Saline runs down the rear wall of a surgical cart, past a service window that is 140 x 72 mm with 10 mm corners. A flat 2 mm aluminium cover, 166 x 114 mm with 10 mm corners, closes it, and this part keeps the water out between the two. From the window's centre, six rivet nuts sit in the wall at x = −72, 0 and 72 mm and y = ±48 mm. Their heads are 9 mm across and stand 1 mm proud, and the cover is screwed down onto them. The cover comes off only for service, and the seal should stay on it. Quantity: 100 a year.

The rivet heads fix the closed gap at 1 mm, so the seal has to be thicker than that and soft enough not to bow a 2 mm cover. Closed-cell EPDM foam, 1.5 mm thick, is squeezed by a third and takes up no water.

The frame follows the cover outside and the window inside. That gives 13 mm of foam at the sides and 21 mm above and below, where the nuts are. Six 9.5 mm holes clear the heads by 0.25 mm all round, so the foam isn't caught under the cover's stop. Between the holes and the window at least 7.25 mm of foam is left, an unbroken path round the opening.

It is cut by laser from sheet, which needs no die, and glued to the cover so that both come off together.

CAD program (build123d, mm):

```python
"""Hatch gasket. Drawn as cut; the heads of the rivet nuts stop its squeeze."""

from build123d import *

GASKET_FREE = 1.5
HATCH_WINDOW = (140, 72, 10)
HATCH_SIZE = (166, 114, 10)
HATCH_PITCH = (72, 96)
HATCH_SCREWS = GridLocations(*HATCH_PITCH, 3, 2).local_locations
RIVET_NUT_HEAD = 9

with BuildPart() as frame:
    with BuildSketch():
        RectangleRounded(*HATCH_SIZE)
        RectangleRounded(*HATCH_WINDOW, mode=Mode.SUBTRACT)
        with Locations(*HATCH_SCREWS):
            Circle(RIVET_NUT_HEAD / 2 + 0.25, mode=Mode.SUBTRACT)
    extrude(amount=GASKET_FREE)

result = frame.part
```
